- Houses a servo motor's data socket and circuit board; must screen the board and keep out sprayed water (IP65).
- Datum (mm): x from the shell's middle, y up from its underside, z rearward from its front.
- Seat: flat deck with gasket, z −10 to 41. At (x, z): M3 thread (−2.25, −6.2), screwed from above; M3 screw from below (−9.75, 29), reaching y 5.5; 8 mm lead hole (−2.75, 28.5).
- Board: 22 × 49 × 1.6, underside at y 13, inserted from the front. A 5.9 mm spring finger under its rear must press on the shell.
- Socket collar: through the rear end, centred at y 22; tail 19.3 × 20.8, 2.5 long, locked inside.
- Front cap: M2.5 screws at (±11, 19.5).
- Room: x −15 to 20, beside a swivelling power socket.
- 4,000 a year.

A metal box with an open front screens the board, and its rear wall takes the socket collar. Die-cast A380 gives it in one piece: a single core forms the room and draws out forward.

The shell is 52 mm long, for the 49 mm board and a 2.5 mm end wall that matches the collar's tail. The board slides in grooves that narrow with the core's draft, from 2.8 mm high at the front to 1.9 mm at the rear. It enters easily and ends up guided closely.

The floor is 7 mm thick, and 7.4 mm near the rear. That leaves 5.6 mm under the board, so the 5.9 mm finger is pressed in by 0.3 mm.

Ribs about 5 mm thick along both sides hold the grooves and the cap's threads. The lower screw's hole ends inside one rib and stays blind. The upper screw goes through a toe, 13 mm wide and 3 mm thick, in front of the box. Neither screw opens the sealed room.

The model, in build123d:

```python
"""Interface shell."""

from functools import cache
from build123d import *

DRAFT = 1
REAR = 51
LID = 11
DECK_X = (13.5, 41)
SHELL_W = DECK_X[1] - DECK_X[0]
SHELL_H = 36.5
SHELL = 52
SHELL_WALL = 2.5
SHELL_X = sum(DECK_X) / 2
SHELL_Z = REAR + LID - SHELL
TOE_SCREW, SHELL_SCREW, TOE, TOE_DRAFT = (25, 3.8), (17.5, 39), (13, 9.5, 3), 0.6  # one screw from above through the shell's toe, one from below into its floor
LEAD_HOLE = (24.5, 38.5)
LEAD_D = 8
SHELL_FLOOR = 7
BOARD_Y = 13
CAP_SCREWS = [(-11, 19.5), (11, 19.5)]
COLLAR_W = 21.5
COLLAR_H = 23
COLLAR_Y = 22
CLEAR = {3: 3.4, 4: 4.5, 5: 5.5, 6: 6.6, 8: 9}
SHELL_HOLE = (2.5, 7.5, 3, 6.5)
CAP_HOLE = (2.05, 8, 2.5, 6.5)


def turned(profile):
    """A round body about Z from its (radius, z) outline."""
    with BuildPart() as body:
        with BuildSketch(Plane.XZ):
            Polygon(*profile, align=None)
        revolve(axis=Axis.Z)
    return body.part


def outline(*corners):
    """A face from corners (x, y) or (x, y, radius)."""
    with BuildSketch() as shape:
        Polygon(*[c[:2] for c in corners], align=None)
        for x, y, r in (c for c in corners if len(c) == 3):
            fillet(shape.vertices().sort_by_distance((x, y, 0))[0], r)
    return shape.sketch if shape.face().normal_at().Z > 0 else Sketch([-shape.face()])


def oblong(x0, y0, x1, y1, r):
    return outline((x0, y0, r), (x1, y0, r), (x1, y1, r), (x0, y1, r))


def drafted(plane, shape, depth, angle=DRAFT, both=False):
    """The shape extruded from the plane, narrowing by its draft; a negative depth goes the other way."""
    with BuildPart() as body:
        extrude(shape, abs(depth), dir=(0, 0, 1))
        if angle:
            draft([f for f in body.faces() if abs(f.normal_at().Z) < 0.5], Plane.XY, angle)
        if both or depth < 0:
            mirror(about=Plane.XY, mode=Mode.ADD if both else Mode.REPLACE)
    return plane.location * body.part


def drill(plane, places, d, depth, tap=None, thread=None):
    """Drills into the plane, down to the drill's point; a thread is drawn plain at its major diameter."""
    steps = [(tap / 2, 0), (tap / 2, -thread), (d / 2, -thread)] if tap else [(d / 2, 0)]
    with Locations(plane), Locations(*places):
        add(turned([(0, 0), *steps, (d / 2, -depth), (0, -depth - 0.3 * d)]), mode=Mode.SUBTRACT)


def collar_outline(inset=0):
    return oblong(inset - COLLAR_W / 2, inset - COLLAR_H / 2, COLLAR_W / 2 - inset, COLLAR_H / 2 - inset, 7 - inset)


@cache
def shell_core():
    """The room in the shell, with a groove for the board at each side."""
    x, rib, (_, screw) = SHELL_W / 2 - SHELL_WALL, 8.6, CAP_SCREWS[1]
    groove = [(rib, BOARD_Y - 2), (rib + 1.2, BOARD_Y - 0.6), (x + 0.4, BOARD_Y - 0.6), (x + 0.4, BOARD_Y + 2.2), (rib + 1.2, BOARD_Y + 2.2), (rib, BOARD_Y + 3.6)]
    side = [(rib, SHELL_FLOOR, 1.2), *groove, (rib, screw + 2.5), (x, screw + 4), (x, SHELL_H - SHELL_WALL, 1.5)]
    return drafted(Plane.XY.offset(-1), outline(*side, *[(-a, *b) for a, *b in reversed(side)]), SHELL + 1 - SHELL_WALL, 0.5)


@cache
def cast_interface_shell():
    with BuildPart() as casting:
        add(drafted(Plane.XY, oblong(-SHELL_W / 2 - 0.2, -0.9, SHELL_W / 2 + 0.2, SHELL_H + 0.2, 1.5), SHELL, 0.5))
        add(Pos(TOE_SCREW[0] - SHELL_X) * drafted(Plane.XY, oblong(-TOE[0] / 2, -0.9, TOE[0] / 2, TOE[2], 1), -TOE[1], TOE_DRAFT))
        add(shell_core(), mode=Mode.SUBTRACT)
        add(drafted(Plane.XY.offset(SHELL).shift_origin((0, COLLAR_Y, SHELL)), collar_outline(1), -SHELL_WALL, 1), mode=Mode.SUBTRACT)
    return casting.part


def in_shell(places):
    return [(x - SHELL_X, z - SHELL_Z) for x, z in places]


with BuildPart() as shell:
    add(cast_interface_shell())
    Box(40, 2, 2 * SHELL + 2, align=(Align.CENTER, Align.MAX, Align.CENTER), mode=Mode.SUBTRACT)
    drill(Plane.XZ, in_shell([SHELL_SCREW]), *SHELL_HOLE)
    drill(Plane.XZ, in_shell([TOE_SCREW]), CLEAR[3], TOE[2])
    drill(Plane.XZ, in_shell([LEAD_HOLE]), LEAD_D, SHELL_FLOOR + 1)
    drill(Plane.XY.reverse(), [(x, -y) for x, y in CAP_SCREWS], *CAP_HOLE)

result = shell.part
```
